This wall closes the front end of a rover's trough-shaped chassis against dripping water, and carries the nose and bumper. The trough is 2 mm S355, 192 mm wide outside, with outer bend radii of 5 mm at the floor and flanges turned outward at the top. From the floor's underside at mid-width, the flanges' upper faces lie at z = 113, and two floor tabs, 16 x 2 mm, stick out at x = ±60. The lid's foam seal, 3 mm thick, hangs down to z = 110. The wall must take two M12 motor sockets at (±72, 62), a grommet for a 20 mm hole at (0, 98), 4.2 mm nose screws at (±80, 96) and (±40, 81), and the bumper angle's M5 screws at (±28, 34), which can be reached only from outside. The bumper may push with 410 N, or pull upward with 220 N, 103 mm ahead. We need 25 a year.

The wall must seal on four sides and hold threads for the bumper. I laser-cut it from 2 mm S355, the trough's own steel and thickness, so that one continuous TIG seam joins them. It is powder coated with the trough afterwards.

Two notches, 16.2 mm wide, drop over the floor tabs and locate the wall for welding. The lower corners follow the 5 mm bend. At the top, small ears reach out to x = ±100 and up to z = 113. They cover the flanges' bends, where the trough widens and would otherwise leave a gap.

Between the flanges the upper edge lies at z = 111. It presses 1 mm into the 3 mm foam, a squeeze of a third.

The bumper's holes are 6.4 mm, for pressed-in M5 nuts, since 2 mm of sheet gives too little thread. The nuts must be the hardened kind, for sheet up to 88 HRB, as common ones are too soft to clinch into S355. The sockets get 12.4 mm holes and the nose screws 4.5 mm.

The model, in CadQuery:

```python
"""Front bulkhead. z counts from the ground, so the trough's floor has its underside at z = 100; the wall's outer face lies on y = -180, and -y is forward."""

import cadquery as cq

SHEET, DECK_Z, CLEARANCE = 2, 215, 100
TUB_X = 96
TUB_Y = 180
TUB_BEND_R = 3
TUB_TOP = DECK_Z - SHEET
FLOOR_TAB_X, FLOOR_TAB_W, TAB_PLAY, BULKHEAD_EAR = 60, 16, 0.2, 4
COVER_SEAL_GAP = 2
MOTOR_SOCKET = {-1: (72, 162), 1: (72, 151)}
NOSE_GROMMET = (0, 198)
MOTOR_SOCKET_D = 12
NOSE_HOLE = 20
NOSE_SCREWS = [(x * s, z) for x, z in ((80, 196), (40, 181)) for s in (1, -1)]
ANGLE_SCREWS = [(28, 134), (-28, 134)]
CLEAR = {3: 3.4, 4: 4.5, 5: 5.5, 6: 6.6, 6.35: 6.8, 8: 8.5}  # clearance holes
CLINCH_HOLE = {3: 4.2, 4: 5.4, 5: 6.4, 6: 8.75}


def both_sides(half):
    """A symmetric outline from its half on +u."""
    return [*half, *[(-p[0], *p[1:]) for p in reversed(half)]]


WALL_X = TUB_X - SHEET
COVER_SEAL_Z = TUB_TOP - COVER_SEAL_GAP
socket = MOTOR_SOCKET[-1]
openings = [([NOSE_GROMMET], NOSE_HOLE), (NOSE_SCREWS, CLEAR[4]), (ANGLE_SCREWS, CLINCH_HOLE[5])]

ear = TUB_X + BULKHEAD_EAR
half = [(TUB_X, CLEARANCE), (TUB_X, COVER_SEAL_Z - BULKHEAD_EAR), (ear, COVER_SEAL_Z), (ear, TUB_TOP), (WALL_X, TUB_TOP), (WALL_X, COVER_SEAL_Z)]
wall = (
    cq.Workplane("XZ", origin=(0, -TUB_Y, 0))
    .polyline(both_sides(half))
    .close()
    .extrude(-SHEET)
    .edges("|Y")
    .edges("<Z")
    .fillet(TUB_BEND_R + SHEET)
    .pushPoints(both_sides([(FLOOR_TAB_X, CLEARANCE + SHEET / 2)]))
    .rect(FLOOR_TAB_W + TAB_PLAY, SHEET)
    .cutBlind(-SHEET)
)
for points, d in [(both_sides([socket]), MOTOR_SOCKET_D + 0.4), *openings]:
    wall = wall.pushPoints(points).circle(d / 2).cutBlind(-SHEET)

result = wall
```
